A bench robot arm stands on this housing, which also covers its 76 x 56 mm control board; 400 are needed a year, for dry rooms. From the column's axis at bench level (x forward, z up), a 4.76 mm plate lies below with M4 screws at (-63, ±40.5), (0, ±41) and (35.5, ±20.5), 10 mm washers at x = -58 and 37, y = ±51.5 must stay clear, and a 78 mm column stands at z = 45 with six M3 threads on a 36.3 mm radius and a 67 mm drive hanging through it to z = 30. A 10 mm cable guide passes the top at x = -57, a cable clip hangs by an M3 screw at (-44, -27.5, 35.5), and an 82 x 32 x 1.52 mm socket panel sits flush at x = -68.5, centred at z = 25, with M2.5 screws 38 mm to each side, at z = 19 and 34; the column brings 60 N m of tilting and 60 N m of twist.

The box needs a stiff top for the column and a hollow for board and cables. I mill it from a 6061 block, open underneath, so that one setting reaches the hollow and the M4 threads.

- Sides: 46 mm from the axis, which clears the bench washers by 0.5. The walls are 2.5 mm.
- Top: 4.5 mm thick. A recess 78.06 mm across and 1 mm deep centres the column and leaves 3.5 mm under it. Tilting puts about 2 x 60,000 / (6 x 36.3) = 550 N on the worst M3 screw.
- Rear wall: 5 mm, of which the panel's pocket takes 1.52. The M2.5 threads run on into the corner bosses behind it.
- Bosses: 8.4 mm round the M4 threads, joined to the walls with 5 mm radii that a long cutter can follow. A 9 mm boss under the top takes the clip.

The model, in FreeCAD:

```python
"""Base box."""

import math
import FreeCAD as App
import Part
from FreeCAD import Vector

PILOT = 0.06
PITCH = {1.6: 0.35, 2: 0.4, 2.5: 0.45, 3: 0.5, 4: 0.7}
CLEAR = {1.6: 1.8, 2: 2.2, 2.5: 2.9, 3: 3.4, 4: 4.5}
LARGE_OD = 67
PLATE_T = 4.76
BOX_R, BOX_TOP, BOX_BACK = 46, 46, -68.5
BOX_WALL, BOX_ROOF, BOX_REAR_WALL = 2.5, 4.5, 5
BOX_BOSSES = [(-63, -40.5), (-63, 40.5), (0, -41), (0, 41), (35.5, -20.5), (35.5, 20.5)]
BOSS_R, BOSS_FILLET = 4.2, 5
COLUMN_R = 39
COLUMN_FOOT = 45
COLUMN_SCREW_R = 36.3
TRUNK_X = -57
EYELET = (10, 12, 2.5)
CLIP_AT = (-44, -27.5, 35.5)
CLIP_BOSS = 9
PANEL, PANEL_Z = (82, 32, 1.52), 25  # connector panel
PANEL_SCREWS = [(u, v) for u in (-38, 38) for v in (-6, 9)]

UP = Vector(0, 0, 1)


def line(start, end):
    return Part.LineSegment(start, end).toShape()


def arc(centre, start, end):
    """The shorter arc from start to end."""
    middle = (start - centre) + (end - centre)
    middle.normalize()
    return Part.Arc(start, centre + middle * (start - centre).Length, end).toShape()


def drilled(d, depth, x=0, y=0):
    """A hole down from the top of the box."""
    return Part.makeCylinder(d / 2, depth, Vector(x, y, BOX_TOP - depth))


def tapped(m, depth, at, way):
    """A blind thread, drilled three pitches deeper."""
    core, floor = (m - PITCH[m]) / 2, depth + 3 * PITCH[m]
    thread = Part.makeCylinder(m / 2, depth, at, way)
    drill = Part.makeCylinder(core, floor, at, way)
    point = Part.makeCone(core, 0, 0.6 * core, at + way * floor, way)
    return thread.multiFuse([drill, point])


def panel_cut(width, height, depth, radius):
    """A rounded rectangular opening from the back of the box."""
    block = Part.makeBox(depth, width, height, Vector(BOX_BACK, -width / 2, PANEL_Z - height / 2))
    corners = [e for e in block.Edges if e.BoundBox.XLength > depth / 2 and e.BoundBox.YLength < 0.01
               and e.BoundBox.ZLength < 0.01]
    return block.makeFillet(radius, corners)


def room_face():
    """The room's outline, with its screw bosses blended into the walls."""
    side, rear = BOX_R - BOX_WALL, BOX_BACK + BOX_REAR_WALL
    reach = BOSS_R + BOSS_FILLET
    inset = side - BOSS_FILLET
    origin = Vector(0, 0, 0)
    back, middle, front = [Vector(x, y, 0) for x, y in BOX_BOSSES if y > 0]

    def on_round_wall(boss, turn):
        """Centre of the fillet between a boss and the round wall, and its end on the wall."""
        d = boss.Length
        a = math.atan2(boss.y, boss.x) + turn * math.acos((inset**2 + d**2 - reach**2) / (2 * inset * d))
        way = Vector(math.cos(a), math.sin(a), 0)
        return way * inset, way * side

    def around(boss, first, second):
        """From the wall around a boss and back to the wall."""
        start = boss + (first[0] - boss) * (BOSS_R / reach)
        end = boss + (second[0] - boss) * (BOSS_R / reach)
        return [arc(first[0], first[1], start), arc(boss, start, end), arc(second[0], end, second[1])]

    # each fillet's centre and the point where it meets the wall
    x = rear + BOSS_FILLET
    c = Vector(x, back.y - math.sqrt(reach**2 - (x - back.x) ** 2), 0)
    back_1 = (c, c + Vector(-BOSS_FILLET, 0, 0))
    c = Vector(back.x + math.sqrt(reach**2 - (back.y - inset) ** 2), inset, 0)
    back_2 = (c, c + Vector(0, BOSS_FILLET, 0))
    c = Vector(middle.x - math.sqrt(reach**2 - (middle.y - inset) ** 2), inset, 0)
    middle_1 = (c, c + Vector(0, BOSS_FILLET, 0))
    middle_2 = on_round_wall(middle, -1)
    front_1 = on_round_wall(front, 1)
    front_2 = on_round_wall(front, -1)

    # from the rear wall to the front, then back along the other side
    half = around(back, back_1, back_2)
    half.append(line(back_2[1], middle_1[1]))
    half += around(middle, middle_1, middle_2)
    half.append(arc(origin, middle_2[1], front_1[1]))
    half += around(front, front_1, front_2)
    nose = arc(origin, front_2[1], Vector(front_2[1].x, -front_2[1].y, 0))
    other_half = [e.mirror(origin, Vector(0, 1, 0)) for e in reversed(half)]
    rear_wall = line(Vector(rear, -back_1[1].y, 0), back_1[1])
    return Part.Face(Part.Wire(half + [nose] + other_half + [rear_wall]))


# outside
r = 2.5
x, y, z = BOX_BACK, BOX_R, PLATE_T
outline = Part.Wire([
    Part.Arc(Vector(0, -y, z), Vector(BOX_R, 0, z), Vector(0, y, z)).toShape(),
    line(Vector(0, y, z), Vector(x + r, y, z)),
    arc(Vector(x + r, y - r, z), Vector(x + r, y, z), Vector(x, y - r, z)),
    line(Vector(x, y - r, z), Vector(x, -y + r, z)),
    arc(Vector(x + r, -y + r, z), Vector(x, -y + r, z), Vector(x + r, -y, z)),
    line(Vector(x + r, -y, z), Vector(0, -y, z)),
])
box = Part.Face(outline).extrude(Vector(0, 0, BOX_TOP - PLATE_T))
box = box.makeChamfer(1.5, [e for e in box.Edges if e.CenterOfMass.z > BOX_TOP - 0.01])

# room
room = room_face().extrude(Vector(0, 0, BOX_TOP - BOX_ROOF - PLATE_T))
room.translate(Vector(0, 0, PLATE_T))
box = box.cut(room)

# cable clip's boss
clip = Part.makeCylinder(CLIP_BOSS / 2, BOX_TOP - BOX_ROOF - CLIP_AT[2], Vector(*CLIP_AT))
box = box.fuse(clip).removeSplitter()
box = box.cut(tapped(3, 6.2, Vector(*CLIP_AT), UP))

# roof
box = box.cut(drilled(2 * COLUMN_R + PILOT, BOX_TOP - COLUMN_FOOT))
box = box.cut(drilled(LARGE_OD + 0.2, BOX_ROOF))
for k in range(6):
    a = math.radians(60 * k)
    box = box.cut(drilled(CLEAR[3], BOX_ROOF, COLUMN_SCREW_R * math.cos(a), COLUMN_SCREW_R * math.sin(a)))
box = box.cut(drilled(EYELET[0], BOX_ROOF, TRUNK_X, 0))

# base plate's screws
for px, py in BOX_BOSSES:
    box = box.cut(tapped(4, 9, Vector(px, py, PLATE_T), UP))

# connector panel
box = box.cut(panel_cut(PANEL[0] + 0.4, PANEL[1] + 0.4, PANEL[2], 3.5))
box = box.cut(panel_cut(PANEL[0] - 11.6, PANEL[1] - 8, 11, 3.5))
for u, v in PANEL_SCREWS:
    box = box.cut(tapped(2.5, 5.2, Vector(BOX_BACK + PANEL[2], -u, PANEL_Z + v), Vector(1, 0, 0)))

result = box.removeSplitter()
Part.show(result)
```
